- The locking pin of a robot joint's brake. Dropped, it stops a toothed steel star; lifted, it frees it.
- Datum: the upper face of the brake plate, z upward. The plate is 4 mm of aluminium with a 5 mm reamed hole that guides the pin.
- The star is 2 mm thick, with its upper face at z = -5.5.
- A solenoid's steel plunger, 7 mm in diameter, lifts the pin by 3.5 mm, and a spring returns it. With the pin down, the plunger's lower end is at z = 1.5. It has a 3.2 mm counterbore, 1.5 mm deep, and then an M3 thread, 4.3 mm deep.
- Side blow from the star: 1080 N at most, by estimate.
- 600 a year, the same for all joints.

The pin slides in aluminium, is struck by hardened steel and hangs on a magnet. Phosphor bronze suits all three: it slides without seizing and isn't magnetic. It is turned from bar in two chuckings, with the thread cut in the first.

- **Shank:** 4.95 mm, with 0.05 mm of play in the guide. It ends at z = -8, so it covers the star's whole thickness before its 0.5 mm chamfer begins. Lifted, it ends at -4.5, 1 mm clear of the star and still in its guide.
- **Head:** 6.8 x 1.5 mm. It lands on the plate and sets the lower position.
- **Stud:** M3, plain for the first 1.5 mm, where the plunger is counterbored, so the head pulls up tight.

The blow acts 2.5 mm below the plate: 1080 x 2.5 / 11.9 = 227 MPa in bending, which hard-drawn bronze bears.

The model, in FreeCAD:

```python
"""Brake pin."""

import FreeCAD as App
import Part
from FreeCAD import Vector

PLATE = 4
PIN_D = 5
PIN_HEAD = 1.5


def half_section(points):
    """The face to revolve about z, through (r, z)."""
    corners = [Vector(r, 0, z) for r, z in points]
    return Part.Face(Part.makePolygon([*corners, corners[0]]))


BRAKE_PIN = [(PIN_D / 2 - 0.5, -PLATE - 4), (PIN_D / 2 - 0.025, -PLATE - 3.5), (PIN_D / 2 - 0.025, 0), (3.4, 0), (3.4, PIN_HEAD), (1.5, PIN_HEAD), (1.5, PIN_HEAD + 4.6), (1.1, PIN_HEAD + 5)]

pin = half_section([(0, BRAKE_PIN[0][1]), *BRAKE_PIN, (0, BRAKE_PIN[-1][1])]).revolve(Vector(0, 0, 0), Vector(0, 0, 1), 360)

result = pin
Part.show(result)
```
